Coolant at 80 bar must go through the tap, not out round its shank, and this part closes that gap at the front of a tapping chuck. It sits in the clamping nut, pushed in from behind by hand. The nut's bore is 15 mm for the first 0.9 mm from its front face, then 17 mm, where a 1 mm O-ring in the nut seals on the part's rim, centred 1.5 mm from the face. The collet's front lies 2.3 mm behind the face and mustn't touch. The tap's shank is 10 mm. 1,500 a year are wanted.

Pressure acts on the ring between the 17 mm rim and the 10 mm shank: 8 x 148 = 1,190 N toward the front. I take that on a step, 14.9 mm in front and 16.9 mm behind, that bears on the nut's own step at about 37 MPa.

The disc is 2.1 mm thick. Its front is flush with the nut, and 0.2 mm stays free to the collet.

Inside, a groove 1.2 mm wide, with its floor 0.8 mm from the shank, holds a 1 mm O-ring. The squeeze is 20%, light enough to push the tap in by hand. The bore is 10.1 mm, so the metal doesn't touch the tap. A 0.3 mm chamfer on the step's edge leads the rim into the nut's O-ring.

303 stainless resists coolant and cuts cleanly; step, bore and groove are turned in one chucking, so they are concentric.

The model, in build123d:

```python
"""Sealing disc."""

from build123d import *

EDGE = 0.4
SHANK_D = 10
DISC_D, DISC_T, DISC_HUB_D, DISC_HUB_L, DISC_PLAY, DISC_LEAD = 17, 2.1, 15, 0.9, 0.1, 0.3
DISC_GLAND, DISC_GLAND_W, DISC_SEAL_AT = 0.8, 1.2, 1.1  # a light squeeze, for changing by hand


def turn(*corners, mode=Mode.ADD):
    """Revolves a section given as (diameter, z) corners."""
    with BuildSketch(Plane.XZ) as section:
        Polygon(*[(d / 2, z) for d, z in corners], align=None)
    revolve(section.sketch, Axis.Z, mode=mode)


def recess(d0, d1, z, width, root=0):
    """Cuts a groove or bore from diameter d0 to its floor at d1, from z onward."""
    with BuildSketch(Plane.XZ) as section:
        with Locations(((d0 + d1) / 4, z + width / 2)):
            Rectangle(abs(d1 - d0) / 2, width)
        if root:
            fillet(section.vertices().group_by(Axis.X)[-1 if d1 > d0 else 0], root)
    revolve(section.sketch, Axis.Z, mode=Mode.SUBTRACT)


def rims(piece, *corners):
    """The circular edges at the given (diameter, z) corners."""
    return [e for e in piece.edges().filter_by(GeomType.CIRCLE)
            if any(abs(2 * e.radius - d) + abs(e.arc_center.Z - z) < 1e-3 for d, z in corners)]


with BuildPart() as disc:  # the coolant presses its step against the nut
    bore, hub, rim = SHANK_D + DISC_PLAY, DISC_HUB_D - DISC_PLAY, DISC_D - DISC_PLAY
    turn((bore, 0), (hub, 0), (hub, -DISC_HUB_L), (rim, -DISC_HUB_L), (rim, -DISC_T), (bore, -DISC_T))
    chamfer(rims(disc, (rim, -DISC_HUB_L)), DISC_LEAD)
    chamfer(rims(disc, (bore, 0)), EDGE / 2)
    recess(0, SHANK_D + 2 * DISC_GLAND, -DISC_SEAL_AT - DISC_GLAND_W / 2, DISC_GLAND_W)

result = disc.part
```
